Inside a robot's shoulder joint, a loose cable bundle enters along the axis and has to turn out sideways, just in front of a flange that spins at 5,600 rpm. Design the piece that keeps them apart.

The datum is the shoulder that a 40 × 52 × 7 mm bearing rests on; count inward. The cables come through a 32 mm bore in the bearing's centre and gather into a 20 mm clip further on. The hole behind the shoulder is 48 mm across, and your piece goes in through it before the bearing does. The shoulder has two notches, opposite each other, 6 mm wide and 2 mm deep, centred 22.9 mm from the axis. Only the bearing's outer ring may be touched. The spinning flange is 42 mm across, from 25 to 29 mm, with screw heads that reach back to 23.35. A hub of the same diameter follows it. The cables leave to one side, midway between the notches. Volume is 1,000 a year.

The guard is a tube 47.5 mm across with a floor inside, so it passes the 48 mm hole. On one side of the floor is a cage for the cables, on the other a cap over the flange.

The floor is 1.75 mm thick and ends 1 mm short of the screw heads. The cap's 44 mm bore leaves 1 mm round the flange, and its skirt runs 4 mm past it, so a loose cable can't creep in behind. A 130° window lets the bundle out. A ring 2.5 mm high stays whole at the bearing's end and holds the cage together.

Two ears lie in the notches, and the bearing closes over them, so no screws are needed. They stand 0.5 mm beyond the ring and start at 23 mm radius, which keeps everything off the inner ring.

PA6 is tough and kind to cable jackets. The part is injection moulded, with slides for the window and slight draft in both bores.

The bundle nearly fills the window's 17.6 mm height and rubs over its edges whenever the shoulder moves, so square edges would chafe the cables. They have a 0.5 mm radius all round: the slides form the outer edges, and the inner ones, where slide meets core, are trimmed after moulding.

The model, in CadQuery:

```python
"""J2 cable guard."""

import math
import cadquery as cq


def polar(centre, radius, angle):
    return centre[0] + radius * math.cos(math.radians(angle)), centre[1] + radius * math.sin(math.radians(angle))


FLOAT = 0.5
BUTTON_HEAD = {2.5: (4.7, 1.3, 1.5), 3: (5.7, 1.65, 2), 4: (7.6, 2.2, 2.5), 6: (10.5, 3.3, 4)}  # ISO 7380: diameter, height, key
SHOULDER_INNER = 48
SIZE_25 = {"face": 21, "length": 55.5, "hub": 42}  # hollow strain wave units
STUB_BEARING = {"od": 52, "width": 7}
HUB_HALF = 45.5
INPUT_FLANGE = 4
FORK_GAP = 2
GUARD_EARS = (0, 180)
GUARD_EAR_R = 22.9
GUARD_EAR = (6, 2)
GUARD_WALL, GUARD_GAP, GUARD_RING, GUARD_DRAFT = 1.75, 1, 2.5, 0.3  # moulded guards over the input shafts of J2 and J3; draft on the diameter of the cap's bore; the cage's has twice as much
J2_WINDOW = (25, 155)
WINDOW_EDGE = 0.5  # radius on the window's edges, which the cables rub over

J2_UNIT_Y = -(SHOULDER_INNER - FORK_GAP - SIZE_25["face"])


def hub_end(unit):
    """Where a hollow unit's input shaft ends, below its seat."""
    return unit["face"] + 1 - unit["length"]


def spun(points):
    """A round from its half section (diameter, z)."""
    return cq.Workplane("XZ").polyline([(d / 2, z) for d, z in points]).close().revolve(360, (0, 0, 0), (0, 1, 0))


GUARD_CAGE = STUB_BEARING["od"] - 4.5
GUARD_EARS_INSIDE = GUARD_CAGE - 1.5  # the ears touch the bearing's outer ring only

# z runs inward from the shoulder of the support bearing
flange = HUB_HALF - STUB_BEARING["width"] - 1 - J2_UNIT_Y + hub_end(SIZE_25) - INPUT_FLANGE
floor, skirt = flange - BUTTON_HEAD[3][1] - GUARD_GAP - GUARD_WALL, flange + 2 * INPUT_FLANGE
bore = SIZE_25["hub"] + 2 * GUARD_GAP

outside = cq.Workplane("XY").workplane(offset=FLOAT).circle(GUARD_CAGE / 2).extrude(skirt - FLOAT)
in_cage = spun([(0, 0), (GUARD_CAGE - 2 * GUARD_WALL + 2 * GUARD_DRAFT, 0), (bore, floor), (0, floor)])  # one even taper, so that the radius on the window's edges runs unbroken
in_cap = spun([(0, floor + GUARD_WALL), (bore, floor + GUARD_WALL), (bore + GUARD_DRAFT, skirt), (0, skirt)])

start, stop = J2_WINDOW
window = (
    cq.Workplane("XY")
    .workplane(offset=FLOAT + GUARD_RING)
    .lineTo(*polar((0, 0), GUARD_CAGE, start))
    .threePointArc(polar((0, 0), GUARD_CAGE, (start + stop) / 2), polar((0, 0), GUARD_CAGE, stop))
    .close()
    .extrude(floor - FLOAT - GUARD_RING)
)

ears = (
    cq.Workplane("XY")
    .pushPoints([polar((0, 0), GUARD_EAR_R, angle) for angle in GUARD_EARS])
    .circle((GUARD_EAR[0] - 0.4) / 2)
    .extrude(GUARD_EAR[1])
    .cut(cq.Workplane("XY").workplane(offset=-1).circle(GUARD_EARS_INSIDE / 2).extrude(4))
)

guard = (
    outside.cut(in_cage)
    .cut(in_cap)
    .cut(window)
    .edges()
    .filter(lambda e: e.Center().y > 9 and e.Length() > 2)  # the window's edges, but not the short corners across the wall
    .fillet(WINDOW_EDGE)
    .union(ears)
    .mirror("YZ")
)

result = guard
```
